- Root of a robot hand's thumb: it swings through 90° and carries the thumb's two side plates. 100 a year, dry rooms.
- Datum: swing axis = z; the thumb points toward -y, 62° off the axis. x runs across the thumb.
- Swing pin: 3 mm, 35 mm long, turning in bushes whose faces lie at z = -9.05 and 17.35. It must turn with this part and come out for repairs.
- Side plates: inner faces at x = ±4.8. Two 2 mm dowels at (y, z) = (-7.19, -1.16) and (-3.99, 4.84), M1.6 clamping screws at (-5.59, 1.84).
- Swing servo: rod end at x = -4.9, y = 4.9, its ball's lower face at z = 10, M2.5 screw, 70 N square to the axis.
- On the rod end's side a shell wall passes 10.6 mm from the axis.
- Thumb load: 10 N at the tip, 0.85 N m at the dowels.

Three directions meet here: the swing axis, the plates' holes square to it, and a thumb at 62°. One milled piece in 7075 keeps them true. The side view is cut first, then barrel, crank and bore from above.

The body is 9.6 mm wide to fill the space between the plates. Its dowels lie 6.8 mm apart, so 0.85 N m puts 125 N on each, shared by two plates: about 20 MPa of shear. The screws only clamp.

The block runs from z = -9 to 17.3, which leaves 0.05 mm of play at each bush. The barrel is 6.6 mm across. The pin slides into a 3.02 mm bore, and an M1.6 set screw at z = 14 locks it, so it can be drawn out again.

The crank is 4.6 mm thick and reaches 6.9 mm, for 70 x 6.9 = 0.48 N m. Its rounded end reaches 9.5 mm from the axis and clears the shell.

The model, in CadQuery:

```python
"""Thumb block. Its pin slides in and is held by a set screw. It swings between two bushes, and carries the thumb's side plates and the crank of the swing drive."""

import math
import cadquery as cq

PITCH = {1.6: 0.35}
LEAD_IN = 0.3
PIN_D = 2  # the side plates' dowels
JOURNAL = 0.02  # the swing pin's bore is so much over the pin's size
SET_SCREW = (1.6, 2)
CRANK = (-4.9, -4.9)
CORE_HALF = 4.8
PLATE_Y = (-6.2, 4.8)
HORN_DOWELS, HORN_SCREW = ((-4.4, 5.8), (2.4, 5.8)), (-1, 5.8)  # the dowels carry the torque, and the screws only clamp
PLATE_THREAD = 3.2
HORN_FRONT = 7.6
SMALL_EYE_BORE = 2.5
THUMB_RISE = 62
THUMB_CRANK, CRANK_Z, CRANK_R = (CRANK[0], -CRANK[1]), (5.4, 10), 2.6
BLOCK_Z, BLOCK_SHOULDER, BARREL_R, SWING_PIN, SWING_SCREW_Z = (-9, 17.3), 7.9, 3.3, (3, 35), 14
SIDES = (-1, 1)


def sin(angle):
    return math.sin(math.radians(angle))


def cos(angle):
    return math.cos(math.radians(angle))


def bent(point, angle):
    """A point (y, z) of a link, after the link has bent toward its pad."""
    y, z = point
    return y * cos(angle) + z * sin(angle), z * cos(angle) - y * sin(angle)


def upright(corner):
    """A corner (y, z) of the thumb's base link, seen from the swing axis."""
    return bent(corner, -THUMB_RISE)


def seat(at, out):
    """A workplane that faces outward, for a hole from there inward."""
    return cq.Workplane(cq.Plane(at, normal=out))


low, high = BLOCK_Z
face = (BLOCK_SHOULDER * cos(THUMB_RISE) - HORN_FRONT) / sin(THUMB_RISE)
waist, heel = (-BARREL_R, low + 3), upright((PLATE_Y[0], HORN_FRONT))

block = (
    cq.Workplane("YZ")
    .polyline([(BARREL_R, low), (-BARREL_R, low), waist, heel, (face, BLOCK_SHOULDER), (BARREL_R, BLOCK_SHOULDER)])
    .close()
    .extrude(CORE_HALF, both=True)
    .edges(cq.selectors.NearestToPointSelector((0, *waist)))
    .fillet(2.6)
    .edges(cq.selectors.NearestToPointSelector((0, *heel)))
    .fillet(1.6)
)

crank = (
    cq.Workplane("XY", origin=(0, 0, CRANK_Z[0]))
    .center(THUMB_CRANK[0] / 2, THUMB_CRANK[1] / 2)
    .slot2D(math.hypot(*THUMB_CRANK) + 2 * CRANK_R, 2 * CRANK_R, math.degrees(math.atan2(THUMB_CRANK[1], THUMB_CRANK[0])))
    .extrude(CRANK_Z[1] - CRANK_Z[0])
)
barrel = cq.Workplane("XY", origin=(0, 0, CRANK_Z[0])).circle(BARREL_R).extrude(high - CRANK_Z[0])
block = block.union(crank).union(barrel)

for z, out in ((low, -1), (high, 1)):
    block = block.copyWorkplane(seat((0, 0, z), (0, 0, out))).cskHole(
        SWING_PIN[0] + JOURNAL, SWING_PIN[0] + 2 * LEAD_IN, 90, depth=(high - low) / 2
    )
block = block.copyWorkplane(seat((BARREL_R, 0, SWING_SCREW_Z), (1, 0, 0))).hole(SET_SCREW[0], BARREL_R)
block = block.copyWorkplane(seat((*THUMB_CRANK, CRANK_Z[1]), (0, 0, 1))).hole(SMALL_EYE_BORE, CRANK_Z[1] - CRANK_Z[0])

# What holds a block between the side plates
for at in map(upright, HORN_DOWELS):
    for side in SIDES:
        block = block.copyWorkplane(seat((side * CORE_HALF, *at), (side, 0, 0))).cskHole(
            PIN_D, PIN_D + LEAD_IN, 90, depth=CORE_HALF
        )
screw = upright(HORN_SCREW)
block = block.copyWorkplane(seat((CORE_HALF, *screw), (1, 0, 0))).hole(1.6 - PITCH[1.6], 2 * CORE_HALF)
for side in SIDES:
    block = block.copyWorkplane(seat((side * CORE_HALF, *screw), (side, 0, 0))).hole(1.6, PLATE_THREAD)

result = block
```
